This sheet makes the twelve teeth of a motor stator, in a stack 32 mm long; 1.28 million sheets of 0.5 mm a year.

All radii are from the motor's axis:
- The rotor turns inside, 84.5 mm in diameter; keep 0.75 mm clear.
- Twelve wound bobbins are pushed on from outside, one every 30°. Each has an opening 12.2 mm wide and seats with its inner face at 44.4 mm.
- A separate yoke ring then slides over along the axis. Its notches are 12.04 mm wide and end at 53.02 mm.

Each tooth carries about 0.58 mWb at its peak. The teeth must keep their places while bobbins and yoke go on, and cogging should be low. The finished stack is potted in resin.

Bobbins come from outside, so nothing may join the teeth there. I join them at the bore instead: bridges 0.6 mm thick make all twelve teeth one star. A single punched circle of 86 mm then sets the bore, with no joints to line up, and the closed bore keeps cogging low. The bridges saturate and take a little flux past the rotor. That is why they are so thin.

Each tooth is a parallel bar 12 mm wide, so a bobbin slides on and the yoke's notch fits with 0.02 mm a side. Its flux density is 0.58 mWb/(12 × 31 mm of iron) = 1.56 T. The foot widens to 17 mm at 44.4 mm radius, which gives the bobbin a ledge of 2.5 mm on each side to stop against. The outer corners are rounded 0.5 mm to clear those of the notches.

M400-50A sheet is stamped in a progressive die, the only sensible way to make over a million.

The model, in build123d:

```python
"""Stator lamination."""

from math import cos, radians, sin
from build123d import *

SHEET = 0.5
STATOR_BORE = 86
TEETH = 12
TOOTH_W = 12
TOOTH_END = 53
SHOE_W, SHOE_X, SHOE_ARC, BRIDGE = 17, 44.4, 26, 0.6


def polar(radius, angle):
    return radius * cos(radians(angle)), radius * sin(radians(angle))


def outline(points, plane=Plane.XY):
    """A closed outline through (x, y) or (x, y, corner radius)."""
    clockwise = sum(a[0] * b[1] - b[0] * a[1] for a, b in zip(points, [*points[1:], points[0]])) < 0
    with BuildSketch(plane) as sketch:
        Polygon(*[point[:2] for point in points[::-1 if clockwise else 1]], align=None)
        for x, y, radius in (point for point in points if len(point) > 2):
            fillet(sketch.vertices().sort_by_distance((x, y, 0))[0], radius)
    return sketch.sketch


HALF_PITCH = 180 / TEETH  # from the middle of a tooth to the middle of the slot beside it; the first tooth lies along X
SHOE = [(SHOE_X, SHOE_W / 2), *(polar(STATOR_BORE / 2 + BRIDGE, angle) for angle in (SHOE_ARC / 2, HALF_PITCH))]


def round_the_stator(*flank):
    """The outline in which every tooth has this flank on both sides, given from the tooth's end to the middle of the slot."""
    pitch = outline([(0, 0), *[(x, -y, *radius) for x, y, *radius in flank[::-1]], *flank])
    with BuildSketch() as sketch:
        with PolarLocations(0, TEETH):
            add(pitch)
    return sketch.sketch


with BuildPart() as lamination:
    with BuildSketch():
        add(round_the_stator((TOOTH_END, TOOTH_W / 2, 0.5), (SHOE_X, TOOTH_W / 2, 0.25), *SHOE))
        Circle(STATOR_BORE / 2, mode=Mode.SUBTRACT)
    extrude(amount=SHEET)

result = lamination.part
```
